A tiny motor in a battery toy drives its gear train through this first gear.
- Shaft: smooth steel, 0.8 mm in diameter, 3 mm long from the motor's face. There is no flat or knurl, and glue so near the bearing is ruled out.
- Mating wheel: PA6, module 0.3, 30 teeth, 20 degrees, profile shift −0.4, tip radius 4.68 mm, root radius 3.975 mm. Its axis is 5.80 mm from the shaft's.
- The wheel is 1.4 mm wide, starts 0.15 mm from the motor's face, and can float 0.15 mm either way.
- Ratio 3.33 to 1, slowing down.
- 23,500 rpm free, in both directions; 0.47 mNm at stall. Greased, indoors.
- 100,000 a year.

The ratio fixes nine teeth, few enough to be undercut at 20 degrees. A profile shift of +0.4 thickens their roots and matches the wheel's −0.4. The tips are held to a radius of 1.74 mm, which clears the wheel's root by 0.085 mm.

Moulded acetal runs well against PA6 and is springy enough to hold by its own grip, the only hold a smooth shaft allows. The bore is 0.76 mm, with a band of 0.03 either way. Even the largest, 0.79 mm, is still tight on 0.8; in the middle of the band the bore stretches by 5%. Between bore and tooth root there is 0.68 mm of material to carry that. The smallest, 0.73 mm, would stretch by 9.6%, about where acetal yields, and could split in time. So before the pinion is made, the band must be narrowed to 0.76 to 0.79 mm, and pinions at 0.76 mm have to be tested for splitting. How well the loosest fit holds when warm has to be tested.

It is 2.2 mm wide. Pressed on to 0.15 mm from the motor's face, it keeps at least 1.25 mm of the wheel's width in mesh as the wheel floats. Both ends of the bore have a 0.15 mm lead-in for pressing on.

The part in OpenSCAD (millimetres):

```openscad
// Pinion.

$fn = 96;

AXLE_CONE = 0.15;
PINION_BORE = 0.76;
MODULE = 0.3;
PINION_TEETH = 9;
SHIFT = 0.4;
DEDENDUM = 1.35;
BACKLASH = 0.03;
PRESSURE_ANGLE = 20;
PINION_W = 2.2;
FLANK_STEPS = 12;
eps = 0.01;

function polar(r, angle) = r * [cos(angle), sin(angle)];

function involute(a) = tan(a) - a * PI / 180;

// Points of the arc from p through q to s, for arcs under half a turn.
function arc(p, q, s) =
    let (
        u = q - p,
        v = s - p,
        centre = p + [v.y * (u * u) - u.y * (v * v), u.x * (v * v) - v.x * (u * u)] / (2 * cross(u, v)),
        from = p - centre,
        to = s - centre,
        start = atan2(from.y, from.x),
        sweep = atan2(cross(from, to), from * to)
    )
    [for (i = [0:FLANK_STEPS]) centre + polar(norm(from), start + sweep * i / FLANK_STEPS)];

// A spur wheel with a tooth on +X. Each flank is an arc through three points of the involute.
module toothed(teeth, shift, width) {
    pitch = MODULE * teeth / 2;
    base = pitch * cos(PRESSURE_ANGLE);
    root = pitch - MODULE * (DEDENDUM - shift);
    tip = pitch + MODULE * (1 + min(shift, 0.3));
    middle = (base + tip) / 2;

    function half(r) = 180 / PI * (
        (MODULE * (PI / 2 + 2 * shift * tan(PRESSURE_ANGLE)) - BACKLASH) / (2 * pitch)
        + involute(PRESSURE_ANGLE) - involute(acos(min(base / r, 1))));

    linear_extrude(width)
        polygon([
            for (k = [0:teeth - 1])
                let (a = 360 * k / teeth)
                each concat(
                    [polar(root, a - half(base))],
                    arc(polar(base, a - half(base)), polar(middle, a - half(middle)), polar(tip, a - half(tip))),
                    arc(polar(tip, a + half(tip)), polar(middle, a + half(middle)), polar(base, a + half(base))),
                    [polar(root, a + half(base))]
                )
        ]);
}

module led_in_bore(d, length, lead = AXLE_CONE) {
    rotate_extrude()
        polygon([
            [0, -eps],
            [d / 2 + lead + eps, -eps],
            [d / 2, lead],
            [d / 2, length - lead],
            [d / 2 + lead + eps, length + eps],
            [0, length + eps]
        ]);
}

difference() {
    toothed(PINION_TEETH, SHIFT, PINION_W);
    led_in_bore(PINION_BORE, PINION_W);
}
```
